Ten steel plates split and cool the arc in a 250 V DC breaker, and this part must hold them apart, insulated from each other, and let the hot gas out at their closed end. Each plate is 12.8 mm wide, 16.2 mm long and 0.8 mm thick, at a pitch of 1.6 mm, with two tabs on each side, 2 mm wide and centred 3 and 12.5 mm from the closed end, which are pushed through this part and staked over it. The arc enters at the opposite end, which stays open; the pocket measures 15 mm across the plates' width, 17.9 mm along their length and 17.2 mm along the stack, between two live arc runners, and 1,000,000 sets a year are assembled.

The holder sits right beside the arc, so it must insulate and must not melt. Vulcanised fibre does both: it insulates, chars slowly and gives off gas that helps to cool the arc. As a sheet it can be punched flat and folded, and its sides spring apart over the tabs.

I fold 0.5 mm sheet into a U, 12.8 mm wide inside, so that it lies against the plates. Outside it measures 13.8 mm, which leaves 0.6 mm on each side for the staked tabs. Forty slots, four for each plate, set the pitch; the webs between them are 0.7 mm wide. The slots measure 2.1 x 0.9 mm, 0.1 mm more each way than the tabs. Slots of the tabs' own 2 x 0.8 mm would leave no clearance: a plate only a few hundredths too thick would jam, and twenty tabs on each side must enter together. The U is 16.7 mm long along the stack and covers the end plates by 0.75 mm, toward the runners.

The sides stop 1 mm short of the plates' open end. The floor stands 1 mm off their closed end, so gas can spread there. It leaves through eight windows of 3.2 x 2.2 mm in two staggered rows, which together reach all nine gaps between the plates and leave webs of 1 mm or more.

CAD program (CadQuery, mm):

```python
"""Chute wrapper."""

import cadquery as cq

SIDE = 8.8
PLATES = 10
PLATE_T = 0.8
PLATE_PITCH = 1.6
PLATE_W = 12.8
PLATE_PLACES = [(k - (PLATES - 1) / 2) * PLATE_PITCH for k in range(PLATES)]
TABS = (3, 12.5)
TAB_W = 2
PLAY = 0.1  # of a tab in its slot, both ways
WRAP_T, WRAP_W, WRAP_R, WRAP_LOW, WRAP_HIGH = 0.5, 16.7, 0.8, 1.25, 15.2
VENTS, VENT_SIZE = [(s * 2.2, (k + s / 2) * PLATE_PITCH) for s in (1, -1) for k in (-3, -1, 1, 3)], (3.2, 2.2)


def block(width, low, radius):
    """A block from low up to the wrapper's top, with its two lower corners rounded."""
    return (
        cq.Workplane("XY", origin=(0, low, 0))
        .box(width, WRAP_HIGH - low, WRAP_W, centered=(True, False, True))
        .edges("|Z and <Y")
        .fillet(radius)
    )


outside = block(PLATE_W + 2 * WRAP_T, -WRAP_LOW - WRAP_T / 2, WRAP_R + WRAP_T)
inside = block(PLATE_W, -WRAP_LOW + WRAP_T / 2, WRAP_R)

tab_slots = (
    cq.Workplane("YZ")
    .pushPoints([(y, z) for y in TABS for z in PLATE_PLACES])
    .rect(TAB_W + PLAY, PLATE_T + PLAY)
    .extrude(SIDE, both=True)
)
vents = (
    cq.Workplane("XZ", origin=(0, -WRAP_LOW, 0))
    .pushPoints(VENTS)
    .rect(*VENT_SIZE)
    .extrude(WRAP_T, both=True)
)

result = outside.cut(inside).cut(tab_slots).cut(vents)
```
